Each of two swinging arms on a floor-cleaning robot turns on a hollow pivot tube. Design the lever that ties the tube to the arm's spring and to the finger that hauls it in.

Datum: the tube's axis, angles anticlockwise from a notch in the tube, heights from the underside of a toothed sector that turns below. The tube is 28.1 mm outside and 25 inside; its notch is 3.2 mm wide, open at the top, with its floor at 3.6. The sector's top is at 3.5, and a retaining ring sits on the tube at 6.2. The sector's finger, 5 mm wide, pushes clockwise at 22 mm radius, between 0 and 3.5. A fixed 4 mm post, reaching to 3.2, stops the lever at 22 mm radius and 199° when stowed. The spring's hook needs a 3 mm steel pin at 212°, with its neck at 9.1; it pulls 3 to 8 N. A jam brings 0.68 N m. 600,000 a year.

Everything meets at one point, 22 mm out at 212°: spring, finger and stop. A single round boss serves all three. It is 6 mm across and hangs from the lever to 0.1 mm, beside the finger; held against the 4 mm post, its centre lies 5 mm away, which sets the stowed position. The steel hook pin is pressed into it from above, with 1.5 mm of wall around. The pin's bore is 2.97 mm, which the pin stretches by 0.03 / 2.97 = 1%. A bore of 2.92 mm would be stretched by 0.08 / 2.92 = 2.7%, close to the 3% or so at which dry glass-filled nylon breaks, and the boss might split.

The lever itself is a 2.5 mm plate from 3.6 to 6.1, with 0.1 mm free to the sector and to the ring. It is a 34 mm hub with a 7 mm wide arm.

A key, 3 mm wide, reaches through the tube's wall in the notch. In a jam it carries 0.68 N m / 13.3 mm = 51 N on about 3.5 mm², or 15 MPa. That, and the pressed pin, call for glass-filled nylon. It is moulded without slides, since all of it draws along the axis.

The model, in CadQuery:

```python
"""Swing lever."""

from math import radians, tan
import cadquery as cq

FINE_DRAFT, LEAD_IN = 0.6, 0.3
PIN_GRIP = 0.03  # the hook pin's bore is so much under the pin, and stretches by 1%
SWING_TUBE = (25, 28.1)
SECTOR_T = 3.5
LEVER_T = 2.5
LEVER_ANGLE = 212
LEVER_R = 22
LEVER_BOSS = 6
HOOK_PIN = (3, 10)

low = SECTOR_T + 0.1
bore = HOOK_PIN[0] - PIN_GRIP

# The lever is drawn with its arm along +x, then swung to its angle
arm = (
    cq.Workplane("XY", origin=((14 + LEVER_R) / 2, 0, low))
    .slot2D(LEVER_R - 14 + LEVER_BOSS + 1, LEVER_BOSS + 1)
    .extrude(LEVER_T)
)
boss = cq.Solid.makeCone(
    LEVER_BOSS / 2,
    LEVER_BOSS / 2 - (low - 0.1) * tan(radians(FINE_DRAFT)),
    low - 0.1,
    cq.Vector(LEVER_R, 0, low),
    cq.Vector(0, 0, -1),
)
lever = (
    cq.Workplane("XY", origin=(0, 0, low))
    .circle(34 / 2)
    .extrude(LEVER_T)
    .union(arm)
    # the two inner corners between ring and arm
    .edges(cq.selectors.BoxSelector((16, -4, low), (17, 4, low + LEVER_T)))
    .fillet(2)
    .union(cq.Workplane(obj=boss))
)

# Straight seat for the hook pin, with a lead-in at the mouth
lever = (
    lever.faces(">Z")
    .workplane(origin=(LEVER_R, 0, 0))
    .cskHole(bore, bore + 2 * LEAD_IN, 90)
    .rotate((0, 0, 0), (0, 0, 1), LEVER_ANGLE)
)

# Opening for the swing tube, less the key
key = cq.Workplane("XY").box(16 - 12.6, 3, LEVER_T, centered=(False, True, False)).translate((12.6, 0, low))
opening = (
    cq.Workplane("XY", origin=(0, 0, low))
    .circle((SWING_TUBE[1] + 0.3) / 2)
    .extrude(LEVER_T)
    .cut(key)
)

result = lever.cut(opening)
```
